Two M6 screws, 12.5 mm above and below the middle of a press's guide, must hold a sliding steel ram back against 1.8 kN (up to 2.2 kN on the lower screw, as the ram tilts) without marking it, and this part goes between them and the ram. The ram's front is 19 mm wide with 0.5 mm edge chamfers, and runs in a channel 19.1 mm wide and 69 mm high; the cover that carries the screws lies 0.5 mm in front of the ram and will get a recess to suit, up to 3 mm deep and ending at least 9 mm above the channel's lower end. It is greased, it must be able to move forward and back as the screws are set, and 5,000 are used a year.

This is a wear plate, so a flat piece of C45 sheet is enough. It is laser cut, tumbled to take off the burrs and blackened.

A width of 18 mm matches the flat of the ram's front between its chamfers and stays clear of the channel's walls. The 50 mm length reaches 12.5 mm past each screw. Over 18 × 50 mm, the ram's push averages only 2 MPa.

The lower screw's end presses with up to 2,200 N on roughly 18 mm², or 122 MPa, which the steel takes without denting. A 2 mm thickness leaves most of the plate in the cover's recess while its face stands out to meet the ram.

The 4 mm corners let a milling cutter make the recess.

CAD program (CadQuery, mm):

```python
"""Gib."""

import cadquery as cq

GIB_W = 18
GIB_H = 50
GIB_T = 2
GIB_CORNER = 4

result = (
    cq.Workplane("XY")
    .rect(GIB_W, GIB_H)
    .extrude(GIB_T)
    .edges("|Z")
    .fillet(GIB_CORNER)
)
```
